Please design the gland that joins 1/4 in gas tube to a metal-gasket face seal. We need 50,000 a year. Measure everything back from the sealing line.

- At 0: annealed steel gasket, 150 HV, sealed on a 7.85 mm circle. It is dented 0.09 mm under 9 kN. Outside the circle, the face sits 0.4 mm back.
- Behind that face: a retainer clips on 11.4 mm diameter.
- At 4.8 mm: the nut pushes forward here. Its bore is 9.1 mm and it reaches back 18.0 mm. A female nut's 12.76 mm thread core must pass over the head.
- At the far end, 34 mm at most: stainless tube, 6.35 mm outside, 0.89 mm wall, butt-welded without filler. The weld head grips 6 mm of straight tube diameter.

It carries dry gases including hydrogen, from vacuum to 300 bar, and must not trap them. The shop can't burnish.

The sealing end must be harder than its gasket, while the weld end will be annealed. I turn the gland in one piece from cold-drawn 316L, about 260 HV, which tolerates hydrogen and needs no burnishing. Electropolishing finishes it.

A 0.8 mm bead radius gives a contact band 0.74 mm wide at full dent. Inside it, a tangent cone opens to the bore so that purge gas reaches the gasket's edge.

The 8.9 mm shank guides the nut with 0.2 mm play, and the 12.65 mm collar passes the female thread. A relief 8.5 mm across lets me keep a 0.25 mm root radius that ends at 9.0 mm, inside the nut's bore.

The stub copies the tube: 6.35 mm outside, 4.6 mm bore. At 300 bar its hoop stress is 96 MPa, under the 115 MPa allowed for annealed 316L. Its edges are broken by just 0.05 mm, because the weld has no filler. Overall length is 30.5 mm.

The part in FreeCAD (millimetres):

```python
"""Gland. The axis is Z: the weld end lies at 0, the brief's sealing line at LENGTH."""

from math import cos, radians, sin, sqrt, tan
import FreeCAD as App
import Part
from FreeCAD import Vector

LENGTH = 30.5
BORE_D = 4.6
STUB_D, STUB_L = 6.35, 6.4  # butt weld end for 1/4 x 0.035 in tube, ASTM A269
BEVEL_ANGLE = 60  # stub to shank, from the axis
SHANK_D = 8.9  # 1/4 in face seal: carries the nut, bore 9.1
RELIEF_D, RELIEF_L, RELIEF_ANGLE = 8.5, 1.0, 30  # lets the nut seat flat on the collar
COLLAR_D, COLLAR_L = 12.65, 1.6  # 1/4 in face seal: passes the nut's 9/16-18 thread
NOSE_D = 11.4  # 1/4 in face seal: takes the gasket retainer
HEAD_L = 4.8  # 1/4 in face seal: from the collar's thrust face to the crest
BEAD_D = 7.85  # 1/4 in face seal: crest circle on the 11.9 x 5.6 gasket
BEAD_H = 0.4  # 1/4 in face seal: proud of the end face
BEAD_R = 0.8  # dents the gasket without cutting it
MOUTH_ANGLE = 55  # cone from bead to bore, from the axis
WELD_R = 0.05  # both edges of the weld end, each under a tenth of the wall: the weld has no filler
BEVEL_R = 0.3  # both ends of the bevel
COLLAR_R, NOSE_R = 0.2, 0.5  # rims
ROOT_R = 0.25  # inside corners
SHANK_Z = STUB_L + (SHANK_D - STUB_D) / 2 / tan(radians(BEVEL_ANGLE))
THRUST_Z = LENGTH - HEAD_L
RELIEF_Z = THRUST_Z - RELIEF_L
NOSE_Z = THRUST_Z + COLLAR_L
FACE_Z = LENGTH - BEAD_H
BEAD_CREST = (BEAD_D / 2, LENGTH)
BEAD_FLANK = (BEAD_D / 2 - BEAD_R * cos(radians(MOUTH_ANGLE)),
              LENGTH - BEAD_R * (1 - sin(radians(MOUTH_ANGLE))))
THROAT = (BORE_D / 2, BEAD_FLANK[1] - (BEAD_FLANK[0] - BORE_D / 2) / tan(radians(MOUTH_ANGLE)))


def point(r, z):
    """The point at radius r and height z in the XZ plane."""
    return Vector(r, 0, z)


def arc(start, middle, end):
    """An arc edge through three points."""
    return Part.Arc(start, middle, end).toShape()


def rounded_path(corners):
    """Edges along the (radius, z, fillet radius) corners; the two ends stay sharp."""
    points = [point(r, z) for r, z, _ in corners]
    edges = []
    last = points[0]
    for i in range(1, len(points) - 1):
        corner, fillet_r = points[i], corners[i][2]
        if fillet_r == 0:
            edges.append(Part.makeLine(last, corner))
            last = corner
            continue
        back = (points[i - 1] - corner).normalize()
        ahead = (points[i + 1] - corner).normalize()
        half = back.getAngle(ahead) / 2
        setback = fillet_r / tan(half)
        inward = (back + ahead).normalize()
        start = corner + back * setback
        middle = corner + inward * (fillet_r / sin(half) - fillet_r)
        end = corner + ahead * setback
        edges += [Part.makeLine(last, start), arc(start, middle, end)]
        last = end
    edges.append(Part.makeLine(last, points[-1]))
    return edges


stub, shank, relief, collar, nose = (d / 2 for d in (STUB_D, SHANK_D, RELIEF_D, COLLAR_D, NOSE_D))
ramp = (shank - relief) / tan(radians(RELIEF_ANGLE))

# Blend between the end face and the sealing bead
bead_centre = point(BEAD_D / 2, LENGTH - BEAD_R)
root_rise = BEAD_R - BEAD_H + ROOT_R
root_centre = point(BEAD_D / 2 + sqrt((BEAD_R + ROOT_R) ** 2 - root_rise**2), FACE_Z + ROOT_R)
to_bead = (bead_centre - root_centre).normalize()
root_start = point(root_centre.x, FACE_Z)
root_middle = root_centre + (to_bead + Vector(0, 0, -1)).normalize() * ROOT_R
root_end = root_centre + to_bead * ROOT_R

# Bore, stub, shank, relief behind the collar, collar and nose, with blends and edge breaks
edges = rounded_path([
    (*BEAD_FLANK, 0), (*THROAT, 0), (BORE_D / 2, 0, WELD_R),
    (stub, 0, WELD_R), (stub, STUB_L, BEVEL_R),
    (shank, SHANK_Z, BEVEL_R), (shank, RELIEF_Z, 0),
    (relief, RELIEF_Z + ramp, 0), (relief, THRUST_Z, ROOT_R),
    (collar, THRUST_Z, COLLAR_R), (collar, NOSE_Z, COLLAR_R),
    (nose, NOSE_Z, ROOT_R), (nose, FACE_Z, NOSE_R),
    (root_start.x, root_start.z, 0),
])

# Sealing bead
edges.append(arc(root_start, root_middle, root_end))
edges.append(arc(root_end, point(*BEAD_CREST), point(*BEAD_FLANK)))

wall = Part.Face(Part.Wire(edges))
result = wall.revolve(Vector(0, 0, 0), Vector(0, 0, 1), 360)
Part.show(result)
```
